- Holds one side of a terminal block on a 35 mm top-hat rail. Datum: rail centre x = 0, block underside z = 0, mm.
- Rail lip: edge at x 17.5, upper face z 5.5, thickness 1 or 1.5. Pressing the block on must push the latch back.
- Housing channel: 27.4 wide at its narrowest, ceiling z 8.4, front stop x 20.1. Two ledges, tops at z 2.7, stand 20.6 apart. From x 32.3 to 56 the floor is at z 1.5; from there it rises to z 3.2 at x 59.3.
- Coil spring, 4.4 outside, 3.4 bore, 12.5 long fitted, axis z 3.8, against a seat at x 52, top z 6.1, with a 3.2 hole.
- Ceiling ridge 1 deep, x 29.6 to 32, steep side outward, to park the latch after nearly 5 of travel.
- Screwdriver window above, x 50.5 to 59.3 at z 6.2, leaning 20° outward.
- Pull on the nose: 450 N, downward.
- 100,000 a year, indoors in a cabinet.

450 N on the nose decides the shape. The 20 mm wide nose passes between the ledges, and wings 26.8 mm wide rest on them. At the front each wing is 4.5 mm long and 5.5 mm high, so half the load shears it at 225 / 24.75 = 9 MPa.

The nose has a ramp at about 40° to the push, so the rail drives it back. Its top is stepped: the lower step, 1.6 mm below the rail's face, goes under a 1.5 mm lip, and the upper one is a wedge that tightens on a 1 mm lip.

A 2.6 mm rod runs through the whole spring and into the seat's hole, so the spring cannot buckle or jump out. A 1.2 mm finger carries a tooth that climbs the ridge at 35° and holds at 55°. The tab leans with its window, leaving 1.4 mm for the blade.

It is one injection moulding in PA6 V0, parted at mid-width with draft both ways.

CAD program (CadQuery, mm):

```python
"""Rail latch. A slide with a ramped, stepped nose for the rail's lip, a detent finger and a tab for a screwdriver"""

from math import radians, tan
import cadquery as cq

DRAFT, PLAY = 0.5, 0.2
WALL = 2
SOLE = 1.5
RAIL_X = 17.7
RAIL_Z = 5.5
LEAD_W = 1.3
LEAD_H = 0.7
LATCH_W = 20
WING_W = 26.8
WING_T = 4.5
WING_Z = 2.8
NOSE_X, STEP_X, NOSE_TOP, HEEL_X, BELLY_X = 15.3, 16.3, 4.7, 21.5, 26
LIP_SLOTS = 1.6, 1.1  # for lips 1.5 and 1 thick
LATCH_X, LATCH_BACK, TAIL_END, TAIL_Z, CEILING = RAIL_X + 2.4, 39.5, 54.3, 6.2, 8.4
FINGER_X, FINGER_ROOT, FINGER_Z, FINGER_T = 26.3, LATCH_BACK - WALL, 6.1, 1.2  # detent that holds it open
TOOTH = [(0, 0), (2.4, 0), (1, 1), (0.7, 1)]  # climbs at 35 degrees and holds at 55
TAB_T = 2.4
TAB_TOP = 13
TAB_LEAN = 20
SPRING_L = 12.5
SPRING_Z = 3.8
ROD_D = 2.6
JOINT = "XZ"


def leaning(x, z):
    """A point at height z on a line that rises from the latch's tail at x and leans outward with the window."""
    return x + (z - TAIL_Z) * tan(radians(TAB_LEAN)), z


def drafted(points, width):
    """A profile on the joint, drafted to both sides with sharp corners."""
    half = width / 2
    middle = cq.Workplane(JOINT).polyline(points).close()
    side = (
        cq.Workplane(JOINT, origin=(0, -half, 0))
        .polyline(points)
        .close()
        .offset2D(-half * tan(radians(DRAFT)), "intersection")
    )
    body = cq.Solid.makeLoft([middle.val(), side.val()], True)
    return cq.Workplane(obj=body).mirror(JOINT, union=True)


foot, low, top = PLAY / 2, SOLE + PLAY / 2, CEILING - PLAY / 2
thick_lip, thin_lip = (RAIL_Z - slot for slot in LIP_SLOTS)

# nose and belly; the upper step is a wedge
nose = drafted([
    (NOSE_X, thick_lip), (NOSE_X, thick_lip - 0.4), (RAIL_X, LEAD_H), (RAIL_X + LEAD_W, foot), (HEEL_X, foot),
    (BELLY_X, low), (LATCH_BACK, low), (LATCH_BACK, NOSE_TOP), (RAIL_X, NOSE_TOP), (STEP_X + 0.3, thin_lip),
    (STEP_X, thick_lip),
], LATCH_W)

# wings, which lead a pull on the nose into the side walls; finger, tail and tab
finger_top = FINGER_Z + FINGER_T
tooth = [(FINGER_X + x, finger_top + z) for x, z in TOOTH[1:] + TOOTH[:1]]
wings = drafted([
    (LATCH_X, WING_Z), (LATCH_BACK, WING_Z), (LATCH_BACK, TAIL_Z),
    (TAIL_END, TAIL_Z), leaning(TAIL_END, TAB_TOP), leaning(TAIL_END - TAB_T, TAB_TOP),
    leaning(TAIL_END - TAB_T, top), (FINGER_ROOT, top),
    (FINGER_ROOT, finger_top), *tooth, (FINGER_X, FINGER_Z), (FINGER_ROOT, FINGER_Z),
    (FINGER_ROOT, NOSE_TOP), (LATCH_X + WING_T, NOSE_TOP), (LATCH_X + WING_T, top), (LATCH_X, top),
], WING_W)

# rod through the whole spring
rod = (
    cq.Workplane("YZ", origin=(LATCH_BACK - 1, 0, SPRING_Z))
    .circle(ROD_D / 2)
    .extrude(SPRING_L + 2, taper=DRAFT)
)

result = nose.union(wings).union(rod)
```
